A mechanic squeezes ring pliers with up to 300 N through this soft cover, of which 40,000 are needed a year, and his hands are often oily. It goes on a steel tang 4 mm thick and about 8 mm wide with 3.9 mm corner radii; measured from a point on the tang's axis 4 mm from its end, the tang has 3 mm through holes at 25 and 75 mm, and 2 mm blind holes in its inner edge at 8 and 50 mm that reach to 2.5 mm from the axis. From about 89 mm on, the tang curves towards its inner edge, by about 0.7 mm at 98.5 mm. The cover must give at least 90 mm of hold and must not creep off, and at full squeeze a spring coil comes within 2.8 mm of the tang's inner edge.

Soft PVC moulded straight onto the tang needs no glue and no pushing on. The material flows through the two 3 mm holes and joins both sides, so the cover is keyed against pulling off.

The tang must not drift in the mould, or one wall would come out thin. Two pins on a slide enter its blind holes and hold it central; they leave two 2 mm holes in the grip's inner edge.

The wall is 1.25 mm round the edges, which leaves about 1.6 mm to the spring coil at full squeeze. Over the flat faces it is 1.5 mm, for a total thickness of 7 mm. The long edges are rounded at 2.6 mm for the palm, which thins the wall to about 0.9 mm at the tang's corners, and the section leaves a mould parted at the tang's middle. The end is closed, and the mouth, 98.5 mm from the datum, has a 0.6 mm radius. Overall length is 104 mm.

The part in CadQuery (millimetres):

```python
"""Grip."""

from math import cos, radians, sin
import cadquery as cq


def step(start, length, angle):
    """The place that lies length away from start, at that angle to X."""
    return (start[0] + length * cos(radians(angle)), start[1] + length * sin(radians(angle)))


PLATE = 4  # thickness of the tang
GRIP_END, GRIP_ANGLE = (-155, -57.5), 15  # centre of the round end
GRIP_L, GRIP_WALL, GRIP_LIP = 98.5, 1.25, 0.6  # length from there to the mouth
GRIP_T, GRIP_R = 7, 2.6
TANG_L, TANG_W, TANG_R = 104, 8, 3.9
TANG_IN, TANG_OUT = (step(step(GRIP_END, -TANG_W / 2, GRIP_ANGLE), TANG_W / 2, GRIP_ANGLE + turn) for turn in (90, -90))
KEY_X, KEY_D = (25, 75), 3  # holes along the tang that the grip fills
STAY_X, STAY_Y, STAY_D = (8, 50), 2.5, 2  # holes in the inner edge, down to STAY_Y, for the pins that steady the tang in the mould
HANDLE = [
    (*TANG_IN, TANG_R), (*TANG_OUT, TANG_R),  # end, inside the grip
    (*step(TANG_OUT, TANG_L, GRIP_ANGLE), 65),  # outer edge
    (-29.5, -17, 2), (-36.3, -9, 2),  # cut short, well past the mouth
    (-56, -26.5, 62),  # inner edge
]


def outline(corners):
    """A closed wire in the XY plane from its corners (x, y, radius)."""
    points = [cq.Vector(x, y, 0) for x, y, _ in corners]
    face = cq.Face.makeFromWires(cq.Wire.makePolygon(points, close=True))
    for point, (_, _, radius) in zip(points, corners):
        corner = min(face.Vertices(), key=lambda v: (v.Center() - point).Length)
        face = face.fillet2D(radius, [corner])
    return face.outerWire()


def stay_holes():
    """In the tang's inner edge and through the grip, as the grip sees them."""
    return (
        cq.Workplane("XZ", origin=(0, STAY_Y, 0))
        .pushPoints([(x, 0) for x in STAY_X])
        .circle(STAY_D / 2)
        .extrude(-TANG_W / 2)
    )


def tang():
    """The handle's outline as the grip sees it: origin in the round end, X along the grip."""
    place = cq.Location(cq.Vector(*GRIP_END, 0), cq.Vector(0, 0, 1), GRIP_ANGLE)
    return cq.Workplane("XY").add(outline(HANDLE).moved(place.inverse)).toPending()


def grip_body():
    """The grip's outside: an even coat round the handle, as far as the mouth."""
    beyond = cq.Workplane("YZ", origin=(GRIP_L, 0, 0)).rect(100, 100).extrude(100)
    return (
        tang()
        .offset2D(GRIP_WALL)
        .extrude(GRIP_T / 2, both=True)
        .faces("|Z").edges().fillet(GRIP_R)
        .cut(beyond)
        .faces(">X").edges().fillet(GRIP_LIP)
    )


core = (
    tang()
    .pushPoints([(x, 0) for x in KEY_X])
    .circle(KEY_D / 2)
    .extrude(PLATE / 2, both=True)
)

result = grip_body().cut(core).cut(stay_holes())
```
